A robot's battery slides into the trunk from the front and is then screwed down from below. Whoever fits it can't see those screw holes, so something on the floor must bring the pack to its place.
- Pack: 100 mm deep, 200 wide, 130 high, 4.4 kg, with upright edges rounded to a radius of 20 mm. Its place runs from x = −20 to 80, centred on y = 0.
- Its M5 screws have 0.25 mm of clearance all round, and carry the pack in use.
- Side walls stand at y = ±112.
- The floor has M4 threads at x = −5 and 42, y = ±106.
- The pack's case must not be scratched or caught as it goes in.
- Two a year.

Since the screws carry the pack, the cradle only has to guide it, and plastic is enough. PA12 is kind to the case, and laser sintering makes two a year without tooling.

It is one U-shaped piece, 10 mm high: two side rails and a 5 mm bar across the back, which stops the pack at x = −20. One piece keeps the rails at the right distance from each other and from the stop, which three loose strips would not.

The rails leave 0.3 mm on each side of the pack, close to the screws' own 0.25 mm, so at most a slight nudge lines up the holes. That holds only at the drawn width: sintered PA12 can come out 0.3% small, which over the 200.6 mm between the rails takes all 0.6 mm of play, and the pack would jam. So the cradle is measured before it is fitted, and rails that stand closer than 200.6 mm are filed back to that and smoothed. Over their first 12 mm the rails open by 5 mm a side, to catch a pack that comes in crooked. The inner corners have a 10 mm radius.

Each rail fills the gap to the wall but for 0.5 mm, which gives it 11 mm of width, enough for the M4 screws down its middle.

The part in CadQuery (millimetres):

```python
"""Battery cradle. Guides the pack's sides and stops its back, so that its screws find their holes"""

import cadquery as cq

CLEAR = {3: 3.4, 4: 4.5, 5: 5.5, 6: 6.6, 8: 9, 10: 11}
TORSO_WIDTH = 240
FRAME_T = 8
TORSO_INSIDE = TORSO_WIDTH - 2 * FRAME_T
BATTERY, BATTERY_X = (100, 200, 130), 30
CRADLE_H, CRADLE_BACK, CRADLE_FRONT, CRADLE_PLAY = 10, 5, 60, 0.3  # rails that come out closer than 200.6 are filed back to it before fitting

CRADLE_SCREWS = [(x, way * (BATTERY[1] + TORSO_INSIDE) / 4) for x in (-5, 42) for way in (-1, 1)]

stop, side, half = BATTERY_X - BATTERY[0] / 2, BATTERY[1] / 2 + CRADLE_PLAY, TORSO_INSIDE / 2 - 0.5
rail = [(CRADLE_FRONT, half), (CRADLE_FRONT, side + 5), (CRADLE_FRONT - 12, side), (stop, side)]
cradle = (
    cq.Workplane("XY")
    .polyline([(stop - CRADLE_BACK, half), (stop - CRADLE_BACK, -half), *[(x, -y) for x, y in rail], *rail[::-1]])
    .close()
    .extrude(CRADLE_H)
)
cradle = cradle.edges("|Z").filter(lambda e: abs(e.Center().x - stop) < 0.01).fillet(10)
cradle = cradle.edges("|Z and <X").fillet(3)
cradle = cradle.faces(">Z").workplane(origin=(0, 0, CRADLE_H)).pushPoints(CRADLE_SCREWS).hole(CLEAR[4])

result = cradle
```
